Design the carriage of a vertical lift, 300 a year, which joins a ball nut, four rail blocks and a cantilevered arm. From the screw's axis and the carriage's mid-height, the blocks (34 wide, 61 long, M4 on 26 x 26) present their faces at y -3, centred at x ±48, z ±35, on rails bedded at y 25; the nut seats at z 30, with a body of 28 x 32, a flange of 48 x 10 with flats, and six M5 on a 38 circle, and the 16 mm screw runs on below it. The arm bolts to the front by four M5 at x ±36, z -31 and 7, beside a cable bracket on two M3 at x 48 and 60, z -5, and pulls down with 300 N at y -173, or pushes up with 1350 N if the motor stalls.

At stall the arm's moment is 1350 N x 173 mm = 234 N·m. Over the 70 mm between block rows that is 3.3 kN a row, so the blocks need a stiff, flat plate: 132 x 110 x 20, milled from 6061.

The nut housing grows from the plate's back as one piece, so no extra joint lies between nut and blocks. It is 48 wide, which leaves about 2.5 mm of metal on both sides of the outermost M5 threads, and ends 4 mm short of the rail bed. The bore is 28.05. Above the seat, a gap 50 wide lets the flange in; the two horns beside it give an end stop something to meet.

Below the nut, a groove 6.5 deep clears the screw by 1.5 mm. A shoulder 2.5 high at x 31 locates the blocks of one rail only, so the other pair can settle to its own rail. The block screws are sunk from the front.

The part in CadQuery (millimetres):

```python
"""Carriage."""

from math import cos, radians, sin
import cadquery as cq

SIDES = (-1, 1)


def pair(x, *rows):
    """Places at -x and +x in each row."""
    return [(s * x, v) for v in rows for s in SIDES]


def four(a, b, at=(0, 0)):
    """The corners of a rectangle a x b."""
    return [(at[0] + s * a / 2, at[1] + t * b / 2) for t in SIDES for s in SIDES]


PITCH = {3: 0.5, 4: 0.7, 5: 0.8, 6: 1, 8: 1.25, 10: 1.5}
CLEAR = {3: 3.4, 4: 4.5, 5: 5.5, 6: 6.6, 8: 9, 10: 11}
CBORE = {3: (6.2, 3.5), 4: (8, 4.5), 5: (9.5, 5.5), 6: (11, 6.5)}
FILM_Z = 561
LIFT = 225
HEAD_Z = FILM_Z + LIFT
FINGER_X = 36
YOKE_ROWS = (57, 95)
BED_Y = 25
SHOULDER_H = 2.5
RAIL_X = 48
BLOCK_W = 34
BLOCK_H = 28
BLOCKS = four(2 * RAIL_X, 70)
CARRIAGE_W, CARRIAGE_H, CARRIAGE_T, CARRIAGE_Z = 132, 110, 20, HEAD_Z + 88
CARRIAGE_BACK = BED_Y - BLOCK_H
CARRIAGE_FACE = CARRIAGE_BACK - CARRIAGE_T
NUT_SEAT = 30
NUT_BORE = 28.05
NUT_L = 32
NUT_GAP = 50
NUT_DEPTH, SCREW_ROOM = NUT_L + 4, (19, 6.5)
NUT_HOLES = [(19 * cos(radians(a)), 19 * sin(radians(a))) for a in (-45, 0, 45, 135, 180, 225)]
BRACKET_SCREWS = [(48, -5), (60, -5)]


def tap(body, plane, points, d, depth):
    """A blind thread; the drill goes three pitches deeper."""
    return (
        body.copyWorkplane(plane)
        .pushPoints(points)
        .hole(d, depth)
        .copyWorkplane(plane)
        .pushPoints(points)
        .hole(d - PITCH[d], depth + 3 * PITCH[d])
    )


def front(y):
    """The workplane at y, with the axes x and z."""
    return cq.Workplane("XZ", origin=(0, y, 0))


z, datum, side, foot = CARRIAGE_H / 2, RAIL_X - BLOCK_W / 2, NUT_GAP / 2 - 1, NUT_SEAT - NUT_L
face = front(CARRIAGE_FACE)
seat = cq.Workplane("XY", origin=(0, 0, NUT_SEAT))

plate = face.rect(CARRIAGE_W, CARRIAGE_H).extrude(-CARRIAGE_T).edges("|Y").fillet(3)
housing = cq.Workplane(origin=(0, CARRIAGE_BACK, foot)).box(
    2 * side, 21 - CARRIAGE_BACK, NUT_SEAT - foot, centered=(True, False, False)
)
# the master blocks lie against this shoulder
shoulder = (
    front(CARRIAGE_BACK)
    .moveTo(side, -z)
    .lineTo(datum, -z)
    .lineTo(datum, z)
    .lineTo(side, z)
    .lineTo(side, NUT_SEAT)
    .lineTo(0, NUT_SEAT)
    .lineTo(0, foot)
    .lineTo(side - 6.5, foot)
    .tangentArcPoint((side, foot - 6.5), relative=False)
    .close()
    .extrude(-SHOULDER_H)
)
# room for the screw
screw_room = (
    front(CARRIAGE_BACK)
    .center(0, foot - CARRIAGE_H / 2)
    .rect(SCREW_ROOM[0], CARRIAGE_H)
    .extrude(SCREW_ROOM[1])
    .edges("|Y")
    .fillet(3.3)
)
nut_gap = cq.Workplane(origin=(0, CARRIAGE_FACE, NUT_SEAT)).box(
    NUT_GAP, BED_Y - CARRIAGE_FACE, z - NUT_SEAT, centered=(True, False, False)
)

carriage = plate.union(housing).union(shoulder).cut(screw_room).cut(nut_gap)
carriage = carriage.copyWorkplane(seat).pushPoints([(0, 0)]).hole(NUT_BORE, NUT_DEPTH)  # nut housing 16
carriage = tap(carriage, seat, NUT_HOLES, 5, 12)
carriage = (
    carriage.copyWorkplane(face)
    .pushPoints([p for b in BLOCKS for p in four(26, 26, b)])
    .cboreHole(CLEAR[4], *CBORE[4])
)
carriage = tap(carriage, face, pair(FINGER_X, *[HEAD_Z + row - CARRIAGE_Z for row in YOKE_ROWS]), 5, 14)
carriage = tap(carriage, face, BRACKET_SCREWS, 3, 8)

result = carriage
```
